On the long carriage, an equipment frame of up to 1,000 kg rests on raised seats in two rows, three seats to a row. This is the middle one. Along the row, its neighbours leave 965 mm between them. An M16 thread in the 30 mm steel deck, 482.5 mm from either neighbour, must continue up through the seat. Beside the row, the deck's windows begin 97.5 mm from its centre line.

Oil lines and their clips lie on the deck, 5 mm high, and the frame must not touch them. At one end a locating tongue reaches over the seat with its underside 10 mm above the deck. Its bracket is bolted to the deck between this seat and the next, on a foot that takes up 100 mm of the row and ends 5 mm short of that next seat. All six seats have to end up in one plane, though the deck is straight only within 1 mm. While the frame is being set down, half its weight may come on one seat, 4.9 kN. Forty a year.

What matters here is a flat face at the right height. The height has to lie between the 5 mm oil clips and the tongue at 10 mm. I choose 9.5 mm, which leaves 4.5 mm over the clips and 0.5 mm under the tongue. Both are nominal: with the seats in one plane, their height over the deck varies by up to 1 mm, which can close the gap under the tongue. The bracket's foot must then be shimmed up until 0.5 mm is free again.

The pad is laser-cut from 12 mm S235 and welded to the deck. Only after stress relief is it milled to 9.5 mm, together with the other seats, so welding distortion is cut away and all six share a plane.

It is 745 × 160 mm with 15 mm corners, which keeps its edge 17.5 mm from the windows. Its length leaves 110 mm to either neighbour, so the bracket's foot has 5 mm free on each side. The weld across that end of the pad is kept to a 3 mm throat, 4.2 mm wide, to stay clear of the foot. Two 80 mm bores, 212.5 mm either side of the middle, are welded round inside and hold so long a strip down between its ends. The M16 thread is at the centre. Pressure is no concern: 4.9 kN on about 109,000 mm² is 0.045 MPa. The top edges are broken by 0.4 mm.

The part in FreeCAD (millimetres):

```python
"""Middle pad."""

import FreeCAD as App
import Part
from FreeCAD import Vector

DEBURR = 0.4
PAD_T = 9.5
PAD_R = 15
STRIP_W = 160
STRIP_BORE = 80
WINDOW_PITCH = 425
WINDOW_Y = [1300 + k * WINDOW_PITCH for k in range(5)]
STRIPS = {"Long pad": (1025, 1880), "Middle pad": (1990, 2735), "End pad": (2845, 3280)}
STRIP_HOLE_Y = [WINDOW_Y[0] + k * WINDOW_PITCH for k in (-0.5, 0.5, 2.5, 4.5)]


def drilled(part, points, d, depth):
    return part.cut([Part.makeCylinder(d / 2, depth, point) for point in points])


def deburr(part, *ends, size=DEBURR):
    """Breaks the edges of a plate's underside (0), its top (-1), or both."""
    faces = sorted(part.Faces, key=lambda face: face.CenterOfMass.z)
    return part.makeChamfer(size, [edge for end in ends for edge in faces[end].Edges])


def along_strip(name, places):
    start, end = STRIPS[name]
    return [Vector(0, y - (start + end) / 2, 0) for y in places if start < y < end]


def strip(name, thickness):
    start, end = STRIPS[name]
    length = end - start
    plate = Part.makeBox(STRIP_W, length, thickness, Vector(-STRIP_W / 2, -length / 2, 0))
    corners = [e for e in plate.Edges if e.BoundBox.ZLength > thickness / 2]
    plate = plate.makeFillet(PAD_R, corners)
    return drilled(plate, along_strip(name, WINDOW_Y), STRIP_BORE, thickness)  # welded round inside


name = "Middle pad"

pad = strip(name, PAD_T)
pad = deburr(pad, -1)
pad = drilled(pad, along_strip(name, STRIP_HOLE_Y), 16, PAD_T)

result = pad
Part.show(result)
```
